The last gear of a toy's drive also has to act as half of its slip clutch. Take z = 0 at the face where it meets the clutch ring, with z running toward the spring.

The ring is nylon. Its round tube, 5.3 across and drafted 0.6 degrees, passes through the gear. Six radial dogs stand on its face: 0.6 high, 0.6 wide at the crest, flanks at 30 degrees, reaching out to radius 4.0. A coil spring, 5.4 inside and 7.0 outside, presses on the far face with 15 to 17.5 N. On overload the gear must climb over the dogs and drop back in.

It is driven by a nylon pinion, module 0.5, 10 teeth, shift +0.3, root cut down to 3.9 across so that it can take teeth longer than standard, axis 11.0 away, lying from z −0.4 to 5.2. Beyond z 5.2 a larger wheel blocks the way. It is greased; the worst torque is 120 mN m, once the grease has gone. Quantity: 50,000 a year.

At 11.0 between axes, module 0.5 and 10 teeth on the pinion, this gear has 34 teeth. They take a shift of −0.3 to match the pinion's. They also give up most of the backlash, since the small pinion has no thickness to spare, and are a little longer to keep the contact ratio up.

Acetal slides well on the nylon ring and pinion. The gear is injection moulded, with teeth, bore and clutch grooves in the same mould half, so they stay concentric.

It is 3.5 thick. Lifted by 0.6 it ends at z 4.1, 1.1 short of the wheel beyond. The round bore, 5.42 at the clutch face, only guides it. Torque passes through six grooves, 0.1 deeper than the dogs and 0.1 longer at each end, so that the flanks seat fully.

A ring-shaped recess leaves a web of 1.7 between rim and hub and avoids a thick lump. The hub's face, 9 across, carries the spring.

CAD program (build123d, mm):

```python
"""Output gear. z runs from its clutch face toward the spring. It slides on a round bore that carries no torque."""

import math
from build123d import *

DRAFT = 0.6
SLOPE = math.tan(math.radians(DRAFT))
MODULE, PRESSURE_ANGLE = 0.5, 20
GEAR_TEETH = 34
SHIFT = 0.3
GEAR_THINNING = 0.1
LONGER = 0.15
LEAD = math.pi * MODULE
TUBE_D = 5.3
TUBE_PLAY = 0.12
GEAR_FACE = 3.5
GEAR_WEB, GEAR_HUB_D, GEAR_RIM_D = 1.7, 9.0, 12.6
DOGS, DOG_H, DOG_TIP, DOG_IN, DOG_OUT, DOG_RAMP = 6, 0.6, 0.6, 2.4, 4.0, 30


def outline(corners):
    """A closed outline through corners (u, v, radius)."""
    with BuildSketch() as sketch:
        with BuildLine():
            Polyline([c[:2] for c in corners], close=True)
        make_face()
        for u, v, *radius in corners:
            if radius and radius[0]:
                fillet(sketch.vertices().sort_by_distance((u, v, 0))[0], radius[0])
    return sketch.sketch


def teeth(count, shift, thinning, addendum=1.0, dedendum=1.25):
    """An involute gear's outline, with a tooth on +x."""
    pitch, pressure = MODULE * count / 2, math.radians(PRESSURE_ANGLE)
    base, tip, root = pitch * math.cos(pressure), pitch + MODULE * (addendum + shift), pitch - MODULE * (dedendum - shift)
    involute = lambda a: math.tan(a) - a
    half = (LEAD / 2 + 2 * shift * MODULE * math.tan(pressure) - thinning) / (2 * pitch) + involute(pressure)
    start = max(base, root + 0.05)
    flank = [(r, half - involute(math.acos(base / r))) for r in (start + (tip - start) * f for f in (0, 0.15, 0.4, 0.7, 1))]
    spot = lambda r, a: (r * math.cos(a), r * math.sin(a))
    step, foot = 2 * math.pi / count, flank[0][1] + 0.06 / root
    with BuildSketch() as sketch:
        with BuildLine():
            for a in (k * step for k in range(count)):
                for side in (-1, 1):
                    Line(spot(root, a + side * foot), spot(start, a + side * flank[0][1]))
                    Spline([spot(r, a + side * t) for r, t in flank])
                ThreePointArc(spot(tip, a - flank[-1][1]), spot(tip, a), spot(tip, a + flank[-1][1]))
                ThreePointArc(spot(root, a + foot), spot(root, a + step / 2), spot(root, a + step - foot))
        make_face()
    return sketch.sketch


def dogs(extra=0.0):
    """The clutch's teeth, standing on z = 0; under overload their flanks push the gear along the ring's tube."""
    with BuildPart() as tooth:
        with BuildSketch(Plane.YZ.offset(DOG_IN - extra)):
            run = 1 / math.tan(math.radians(DOG_RAMP))
            foot, tip = DOG_TIP / 2 + DOG_H * run, DOG_TIP / 2 - extra * run
            add(outline([(-foot, 0), (foot, 0), (tip, DOG_H + extra), (-tip, DOG_H + extra)]))
        extrude(amount=DOG_OUT - DOG_IN + 2 * extra)
    return [tooth.part.rotate(Axis.Z, 360 * k / DOGS) for k in range(DOGS)]


with BuildPart() as gear:
    with BuildSketch():
        add(teeth(GEAR_TEETH, -SHIFT, GEAR_THINNING, addendum=1 + LONGER))
    extrude(amount=GEAR_FACE)
    with BuildSketch(Plane.XZ):
        bore = (TUBE_D + TUBE_PLAY) / 2
        add(outline([(0, 0), (bore + 0.3, 0), (bore, 0.3), (bore - SLOPE * GEAR_FACE, GEAR_FACE), (0, GEAR_FACE)]))
        add(outline([(GEAR_HUB_D / 2, GEAR_FACE), (GEAR_HUB_D / 2 + 0.1, GEAR_WEB, 0.4), (GEAR_RIM_D / 2 - 0.1, GEAR_WEB, 0.4), (GEAR_RIM_D / 2, GEAR_FACE)]))
    revolve(axis=Axis.Z, mode=Mode.SUBTRACT)
    add(dogs(0.1), mode=Mode.SUBTRACT)

result = gear.part
```
